Please design the rear half of a toy astronaut's helmet, including the rear of its neck. All sizes are in mm from the centre of the head, which lies in the helmet's seam plane.

The front half is a ball of 15.75 inside radius at the seam and laps 0.7 over yours. Its neck is 10.25 in inside radius. A tongue 2.6 wide comes back over the crown and turns down 2.2 behind the seam.

The body's top is flat, 15.08 below the centre, but 14.8 below for the first 0.7 behind the seam. It has a slot 8.1 wide, from 9.0 to 10.3 behind the seam.

Headphone cups of 5.1 radius sit over both ears, level with the centre. Each has a curved tongue, 3 wide and 4.98 behind the seam, that must hook under your skin toward the ear.

It sees only handling, indoors. We build 50,000 a year.

Everything here is light, so the thinnest sheet that draws well will do: 0.25 mm DC01, drawn in one piece with its half of the neck. The outside radius at the seam is 15.72 mm, which slips into the front with 0.03 mm to spare. The dome is slightly flattened, 14.8 mm deep instead of a full half ball. A round of nearly 5 mm leads from ball to neck, so the sheet has no sharp crease to follow.

The neck's edge rests on the body and steps up by 0.28 mm near the seam, where the body's front half laps over. One curved tab, 8 mm wide, goes through the body's slot and folds inward.

A slot of 2.8 × 0.9 mm at the crown takes the front's tongue. At each ear a 4 mm slot has its inner edge curved to 4.83 mm radius, so the cup's curved tongue hooks under it along its whole width.

CAD program (build123d, mm):

```python
"""Helmet back. The origin is the centre of the head, with Y up and Z to the rear; only TORSO_TOP and HEAD_AT are heights from a point in the body."""

import math
from functools import cache
from typing import NamedTuple
from build123d import *

TIN = 0.25
TAB_R, TAB_NOSE, TAB_FOLD = 0.15, 1.2, 2  # a tab that is bent over: inside radius, and its length in a slot or laid flat
NEST = TIN + 0.03  # a back half is so much smaller than the front half that it slips into
LAP = 0.7  # and goes in so far
SKIRT = 7  # a draw runs on so far past its rim
PLAY = 0.1  # the step in the neck's edge runs on so far past the body's front half
TORSO_TOP = 34.8
HEAD_AT, BALL_R, DOME_R, DOME_TURN, NECK_R = 49.6, 16, 14.5, 50, 10.5
NECK_FLARE = 4.5
NECK_TAB_W = 8
NECK_DRAWN = 22  # from the middle of the ball; the closed end is trimmed off
CROWN_TAB_W, CROWN_TAB_RUN = 2.6, 1.5
CUP_R = 5.1
EAR_SLOT = (1.4, 4)


def way(angle):
    return Vector(1, 0).rotate(Axis.Z, angle)


def block(x, y, z):
    """A box between two values on each axis."""
    return Solid.make_box(x[1] - x[0], y[1] - y[0], z[1] - z[0], Plane((x[0], y[0], z[0])))


@cache
def rounded(corners, radius):
    """A polygon with round corners; a corner may bring a radius of its own."""
    with BuildSketch() as outline:
        points = [c[:2] for c in corners]
        clockwise = sum(a[0] * b[1] - a[1] * b[0] for a, b in zip(points, points[1:] + points[:1])) < 0
        Polygon(*(points[::-1] if clockwise else points), align=None)
        for corner in corners:
            if r := corner[2] if len(corner) > 2 else radius:
                fillet(outline.vertices().sort_by_distance((*corner[:2], 0))[0], r)
    return outline.face()


def blended(first, second, radius):
    """Two forms that stand on one plane, joined with a round in the crease between them."""
    with BuildPart() as part:
        add([first, second])
        floor = part.part.bounding_box().min.Z
        fillet([e for e in new_edges(first, second, combined=part.part) if e.bounding_box().max.Z > floor + 0.1], radius)
    return part.part


class Tab(NamedTuple):
    """A tab on a shell. moves: lengths, and bends as (degrees toward inward, inside radius). radius: of a curved wall."""
    at: Vector
    inward: Vector
    width: float
    moves: tuple
    radius: float = 0
    heading: Vector = Vector(0, 0, -1)
    t: float = TIN

    @property
    def plane(self):
        return Plane(self.at, x_dir=self.heading, z_dir=Vector(self.heading).cross(Vector(self.inward)))


class Cut(NamedTuple):
    """A hole or notch that is punched after the draw: its outline on the next two axes, and its span along the axis."""
    axis: str
    outline: Face
    span: tuple

    @property
    def punch(self):
        plane = {"X": Plane.YZ, "Y": Plane.ZX, "Z": Plane.XY}[self.axis].offset(self.span[0])
        return Solid.extrude(plane * self.outline, plane.z_dir * (self.span[1] - self.span[0]))


def slot(u, v, size, radius=0.2):
    du, dv = size[0] / 2, size[1] / 2
    return rounded(((u - du, v - dv), (u + du, v - dv), (u + du, v + dv), (u - du, v + dv)), radius)


def unbent(moves, t=TIN):
    return sum(math.radians(abs(m[0])) * (m[1] + t / 2) if isinstance(m, tuple) else m for m in moves)


def band(moves, t=TIN):
    """The section of a bent strip that starts at the origin along X, and the middle of its end."""
    at, angle, sides = Vector(0, 0), 0, ([], [])
    for move in moves:
        if isinstance(move, tuple):
            turn, reach = move[0], math.copysign(move[1] + t / 2, move[0])
            centre = at + way(angle + 90) * reach
            for edges, side in zip(sides, (t / 2, -t / 2)):
                edges.append(Edge.make_three_point_arc(*(centre + way(angle + turn * k / 2 - 90) * (reach - side) for k in range(3))))
            angle += turn
            at = centre + way(angle - 90) * reach
        else:
            for edges, side in zip(sides, (t / 2, -t / 2)):
                edges.append(Edge.make_line(at + way(angle + 90) * side, at + way(angle + 90) * side + way(angle) * move))
            at += way(angle) * move
    ends = [Edge.make_line(sides[0][k] @ end, sides[1][k] @ end) for k, end in ((0, 0), (-1, 1))]
    return Face(Wire(sides[0] + sides[1] + ends)), at


def tip_radius(tab):
    return min(0.45 * tab.width, 0.9 * tab.moves[-1])


def bent_tab(tab, start=0):
    """The tab as it stands when it is set, from start on."""
    section, end = band(tab.moves, tab.t)
    plane = tab.plane.shift_origin(tab.plane.origin + tab.plane.x_dir * start)
    with BuildPart() as part:
        if tab.radius:
            axis, arc = Axis(plane.origin + plane.y_dir * tab.radius, plane.x_dir), math.degrees(tab.width / tab.radius)
            revolve((plane * section).rotate(axis, -arc / 2), axis, arc)
        else:
            extrude(plane * section, amount=tab.width / 2, both=True)
            tips = [plane.from_local_coords((end.X, end.Y, s * tab.width / 2)) for s in (1, -1)]
            fillet([min(part.edges(), key=lambda e: (e.center() - tip).length) for tip in tips], tip_radius(tab))
    return part.part


def tab_land(tab, shut):
    """What the trim leaves standing for a tab: all of it, or as far as its first bend."""
    whole = not shut or len(tab.moves) == 1
    length, half = unbent(tab.moves, tab.t) if whole else tab.moves[0], tab.width / 2
    r = tip_radius(tab) if whole and not tab.radius else 0
    plane = Plane(tab.at, x_dir=tab.heading, z_dir=tab.inward).offset(-0.8)
    return Solid.extrude(plane * rounded(((0, -half, 0), (length, -half), (length, half), (0, half, 0)), r), plane.z_dir * 1.6)


def trim(scrap, tabs, shut):
    """All that the trimming edge takes off a drawn shell."""
    with BuildPart() as part:
        add(scrap)
        if tabs:
            add([tab_land(tab, shut) for tab in tabs], mode=Mode.SUBTRACT)
    return part.part


def below(rim, half=60):
    return block((-half, half), (-half, half), (-SKIRT - 2, rim))


def with_neck(ball, wall):
    """Half a ball with half a flared neck under it, and the skirt of the draw."""
    with BuildPart() as neck:
        with BuildSketch():
            add(rounded(((0, -BALL_R / 3), (NECK_R - wall, -BALL_R / 3), (NECK_R - wall, wall - NECK_DRAWN, 3 - wall), (0, wall - NECK_DRAWN)), 0))
        revolve(axis=Axis.Y, revolution_arc=-180)
    with BuildPart() as form:
        add(blended(ball, neck.part, NECK_FLARE + wall))
        extrude(form.faces().sort_by(Axis.Z)[0], amount=SKIRT + wall)
    return form.part


@cache
def dome_form(wall):
    """The helmet's back: a slightly flattened half ball."""
    with BuildPart() as dome:
        with BuildSketch(Plane.XZ):
            with BuildLine():
                side = CenterArc((BALL_R - DOME_R, 0), DOME_R - wall, 0, DOME_TURN)
                crown = JernArc(side @ 1, side % 1, (side @ 1).X / math.cos(math.radians(DOME_TURN)), 90 - DOME_TURN)
                Polyline(crown @ 1, (0, 0), side @ 0)
            make_face()
        revolve(axis=Axis.Z)
    return with_neck(dome.part, wall)


def helmet_scrap(inset):
    neck = TORSO_TOP - HEAD_AT
    with BuildPart() as scrap:
        add(below(0 if inset else -LAP))
        add(block((-30, 30), (-30, neck - inset), (-2, 14)))
        if inset:
            add(block((-30, 30), (-30, neck), (-2, LAP + PLAY)))
    return scrap.part


def helmet_tabs(inset):
    radius = NECK_R - inset - TIN / 2
    moves = (TIN - TAB_R + (0.1 if inset else 0.35), (90, TAB_R), TAB_FOLD)
    neck = Tab(Vector(0, TORSO_TOP - HEAD_AT - inset, radius), Vector(0, 0, -1), NECK_TAB_W, moves, radius, Vector(0, -1))
    crown = Tab(Vector(0, BALL_R - TIN / 2, -LAP), Vector(0, -1), CROWN_TAB_W, (CROWN_TAB_RUN, (110, TAB_R), TAB_NOSE))
    return [neck] if inset else [neck, crown]


def ear_slot():
    """Its inner edge is curved like the cup's tab, which hooks under it."""
    edge = CUP_R - TIN - 0.02
    with BuildSketch() as outline:
        with Locations((0, edge)):
            Rectangle(EAR_SLOT[1], 2 * EAR_SLOT[0])
        Circle(edge, mode=Mode.SUBTRACT)
        fillet(outline.vertices(), 0.2)
    return outline.face()


def helmet_cuts(inset):
    ears = Cut("X", ear_slot(), (-BALL_R - 1, BALL_R + 1))
    crown = Cut("Y", slot(LAP + CROWN_TAB_RUN + 0.3, 0, (0.9, CROWN_TAB_W + 0.2)), (BALL_R - 2, BALL_R + 1))
    return [ears, crown] if inset else [ears]


shut = True
outside = dome_form(NEST)
inside = dome_form(NEST + TIN)
scrap = helmet_scrap(NEST)
tabs = helmet_tabs(NEST)
cuts = helmet_cuts(NEST)
shut = shut

with BuildPart() as part:
    add(outside)
    add(inside, mode=Mode.SUBTRACT)
    add(trim(scrap, tabs, shut), mode=Mode.SUBTRACT)
    for cut in cuts:
        add(cut.punch, mode=Mode.SUBTRACT)
    for tab in tabs:
        if shut and len(tab.moves) > 1:
            add(bent_tab(tab._replace(moves=tab.moves[1:]), tab.moves[0]))

result = part.part
```
